Inside a closed column a slide travels 190 mm up and down, and can overrun by 7 at each end; outside hangs a probe holder. Design the link between them, 150 a year. From the point on the slide's front face at half its height and on the slot's centre line, 8.5 left of the face's middle: M3 threads 12 above and below; the column's outer face 5 mm ahead, with a slot 13 wide and round-ended, whose top is 30 above when the slide is up and whose bottom is 68 below when it is down. The holder is 32 high with its underside 62 below, and has a vertical groove 7.1 wide and 2 deep, its floor 10 ahead; one M3 screw enters from the front, 53 below. The probes push up with 45 N, 30.5 mm to the right and 17 ahead.

The groove decides the width, 7 mm, and the holder's distance the thickness, 10. The bar runs from 62 below to 28 above, 90 mm in all.

In normal travel it stays inside the slot, but on overrun its lower end would pass the slot's end by 1 mm and its upper end by 5. I therefore cut 5.5 mm from the back, over 3 mm at the bottom and 10 at the top. What is left passes 0.5 in front of the column.

The offset load twists the bar sideways with 45 × 30.5 = 1.4 N m. The weakest place is the lower screw's 3.4 mm hole: 19 MPa from that, and 29 MPa with the forward bending, as the load also stands 12 mm ahead of the bar's middle. Both are far below what 6061-T6 bears. The groove's sides take the same moment, so a single screw is enough for the holder, and one screw takes it off.

Milled from plate in two set-ups, the relieved back first, then anodised.

The model, in CadQuery:

```python
"""Z tongue. Reaches through the column's slot. Origin on the slide's front."""

import cadquery as cq

CLEAR = {3: 3.4, 4: 4.5, 5: 5.5, 6: 6.6}
BUFFER_L = 12


def both(half, middle=0):
    return [middle - half, middle + half]


Z_RANGE = (-188, 2)
SLOT_TOP = 350
TONGUE_W = 7
TONGUE_T = 10
HOLDER_LOW = 256
TONGUE_TOP = 346
TONGUE_RELIEF, TONGUE_ENDS = 5.5, (3, 10)  # cut from its back, so that its ends pass over those of the slot
HOLDER_SCREW_Z = 9
SLIDE_H = 36
SLIDE_Z = SLOT_TOP - BUFFER_L - Z_RANGE[1] - SLIDE_H / 2
TONGUE_SCREWS = both(12)

low, top = HOLDER_LOW - SLIDE_Z, TONGUE_TOP - SLIDE_Z

tongue = (
    cq.Workplane("XZ")
    .moveTo(0, (low + top) / 2)
    .rect(TONGUE_W, top - low)
    .extrude(TONGUE_T)
    .edges("|Y")
    .fillet(2)
)

for z0, z1 in ((low, low + TONGUE_ENDS[0]), (top - TONGUE_ENDS[1], top)):
    relief = (
        cq.Workplane("XZ")
        .moveTo(0, (z0 + z1) / 2)
        .rect(TONGUE_W, z1 - z0)
        .extrude(TONGUE_RELIEF)
    )
    tongue = tongue.cut(relief)

screws = (
    cq.Workplane("XZ")
    .pushPoints([(0, z) for z in TONGUE_SCREWS])
    .circle(CLEAR[3] / 2)
    .extrude(TONGUE_T)
)
holder_screw = (
    cq.Workplane("XZ")
    .moveTo(0, HOLDER_LOW + HOLDER_SCREW_Z - SLIDE_Z)
    .circle(3 / 2)
    .extrude(TONGUE_T)
)

result = tongue.cut(screws).cut(holder_screw)
```
